- Job: grips a motor shaft without play and passes its torque to a thin-walled steel bellows. 1,500 a year.
- Datum: the shaft axis, and the hub's outer end face as z = 0.
- Shaft: 30 h6, entering to z = 24. Its 8 x 7 key (DIN 6885-1) reaches 18 mm radius and must back up the grip.
- Bellows: a stainless cuff, 47.0 mm outside, starts at z = 25. The first fold's flank stands at z = 35.7. The cuff must stay round and centred within 0.03 mm.
- Screw: one ISO 4762 M8 x 25, class 12.9, head 13 x 8, tightened to 39 Nm (about 22 kN) and reached only from the side.
- Room: turns in an 80 mm bore; nothing may stick out to catch.
- Load: 135 Nm static, 68 Nm running.
- Speed: 10,000 rpm, G6.3 with screw and half key. Half the coupling weighs 0.29 kg.
- Surroundings: -20 to 80 °C, oil mist. Low mass matters.

The jaws must spring while the cuff's seat stays round, so the two are separated. A 2 mm slit opens the bore, and a 2 mm cross slot at z = 21.5 frees the jaws over two thirds of the section. Behind the bore the slit is only 9 mm deep, to leave a solid hinge.

7075-T6 is light and yields near 500 MPa. Under the screw head, 22 kN on 77 mm² is 285 MPa. The hub is turned from bar, bore and seat in one chucking.

The screw lies 24 mm off the axis, which leaves 4.8 mm between its clearance hole and the bore. Its head sits in a 16 mm counterbore, inside the 70 mm outline.

Behind the jaws a 40 mm relief clears the key. The cuff is bonded in: a 47.05 mm pilot centres it, and a taper thickens the epoxy.

Two 6 x 26 mm bores at 29 mm radius take out 99 g mm; G6.3 allows only 1.7. Bores 18 mm deep would take out 68 g mm, which balances a screw and a tapped hole taken as plain 8 mm cylinders. Real threads make the screw 1.9 g lighter and leave 0.6 g more metal in the hub, both 24 mm off the axis, so about 31 g mm would stay and the hub would miss G6.3. An error of 0.1 g in the threads is still 2.4 g mm, so each hub is then trimmed on a balancing machine with its screw and half key.

CAD program (build123d, mm):

```python
"""Hub 30."""

from build123d import *

OUTER_D = 70
OUTER_R = OUTER_D / 2
LARGE_END = (30, 8, 3.3)
BALANCE_D, BALANCE_DEPTH, BALANCE_R = 6, 26, 29  # deep enough for real threads, drawn here as a plain hole
LARGE_BALANCE = (231, 300)
HUB_L = 32.5
OUTER_CHAMFER, INNER_CHAMFER = 1, 1.5
BORE_CHAMFER = 0.5
JAW_L = 21.5
SAW_W = 2
SLIT_DEPTH = JAW_L + SAW_W
BACK_SLIT_DEPTH = 9  # beyond the bore; the metal behind it is the jaws' hinge
BRIDGE_Y = -12  # floor of the cross slot; the jaws are rooted beyond it
BORE_L = JAW_L + SAW_W / 2
RELIEF_D = 40  # clears shaft and key behind the jaws
SCREW_D = 8
SCREW_X, SCREW_Y, SCREW_Z = 9, 24, 11  # middle of the head's seat in the hub
COUNTERBORE_D = 16
LIP_X, LIP_R = 13, 5  # narrow land where the counterbore runs out of the rim
CLEARANCE_D = 8.4  # ISO 273 fine
BELLOWS_ID = 46
PLY = 0.25  # one of the two nested plies of the bellows' wall, +0/-0.02 at the cuff
WALL = 2 * PLY
CUFF_D = BELLOWS_ID + 2 * WALL  # sized in a ring at the bench before bonding
SEAT_DEPTH, PILOT_L = 8, 2
PILOT_PLAY, MOUTH_GAP = 0.05, 0.4  # on the diameter, and a side
PILOT_D = CUFF_D + PILOT_PLAY
MOUTH_D = CUFF_D + 2 * MOUTH_GAP
TAPER_L = SEAT_DEPTH - PILOT_L
SEAT_Z = HUB_L - SEAT_DEPTH
STANDING = (Align.CENTER, Align.CENTER, Align.MIN)
SCREW_SEAT = Plane((SCREW_X, SCREW_Y, SCREW_Z), x_dir=(0, 1, 0), z_dir=(1, 0, 0))


def balance_places(angles):
    return [Vector(BALANCE_R, 0, HUB_L).rotate(Axis.Z, angle) for angle in angles]


def hub(bore, key_w, key_depth, balance_angles):
    with BuildPart() as part:
        Cylinder(OUTER_R, HUB_L, align=STANDING)
        chamfer(part.edges().sort_by(Axis.Z)[0], OUTER_CHAMFER)
        chamfer(part.edges().sort_by(Axis.Z)[-1], INNER_CHAMFER)
        # Bore, relief and bellows seat, with a lead-in at both mouths
        for diameter, z in ((bore, 0), (RELIEF_D, BORE_L), (PILOT_D, SEAT_Z)):
            with Locations((0, 0, z)):
                Cylinder(diameter / 2, HUB_L, align=STANDING, mode=Mode.SUBTRACT)
        with Locations((0, 0, SEAT_Z + PILOT_L)):
            Cone(PILOT_D / 2, MOUTH_D / 2, TAPER_L, align=STANDING, mode=Mode.SUBTRACT)
        flats = part.faces().filter_by(Axis.Z).sort_by(Axis.Z)
        chamfer([end.inner_wires()[0].edge() for end in (flats[0], flats[-1])], BORE_CHAMFER)
        # Keyway
        with BuildSketch():
            Rectangle(bore / 2 + key_depth, key_w, align=(Align.MIN, Align.CENTER))
        extrude(amount=BORE_L, mode=Mode.SUBTRACT)
        # The slit, deep on the screw's side, and the cross slot free the two jaws
        with BuildSketch():
            Rectangle(SAW_W, 2 * OUTER_D)
        extrude(amount=BACK_SLIT_DEPTH, mode=Mode.SUBTRACT)
        with BuildSketch():
            Rectangle(SAW_W, OUTER_D, align=(Align.CENTER, Align.MIN))
        extrude(amount=SLIT_DEPTH, mode=Mode.SUBTRACT)
        with BuildSketch(Plane.XY.offset(JAW_L)), Locations((0, BRIDGE_Y)):
            Rectangle(2 * OUTER_D, OUTER_D, align=(Align.CENTER, Align.MIN))
        extrude(amount=SAW_W, mode=Mode.SUBTRACT)
        # Counterbore and clearance hole in one jaw, M8 thread through the other
        with Locations(SCREW_SEAT):
            Cylinder(COUNTERBORE_D / 2, OUTER_R, align=STANDING, mode=Mode.SUBTRACT)
            Hole(CLEARANCE_D / 2, SCREW_X)
            Hole(SCREW_D / 2)
        # Blunt lip of the counterbore
        with BuildSketch(Plane.XZ.offset(-SCREW_Y)), Locations((LIP_X + LIP_R, SCREW_Z)):
            Circle(LIP_R)
        extrude(amount=-COUNTERBORE_D, mode=Mode.SUBTRACT)
        # Balancing bores
        with Locations(*balance_places(balance_angles)):
            Hole(BALANCE_D / 2, BALANCE_DEPTH)
    return part.part


result = hub(*LARGE_END, LARGE_BALANCE)
```
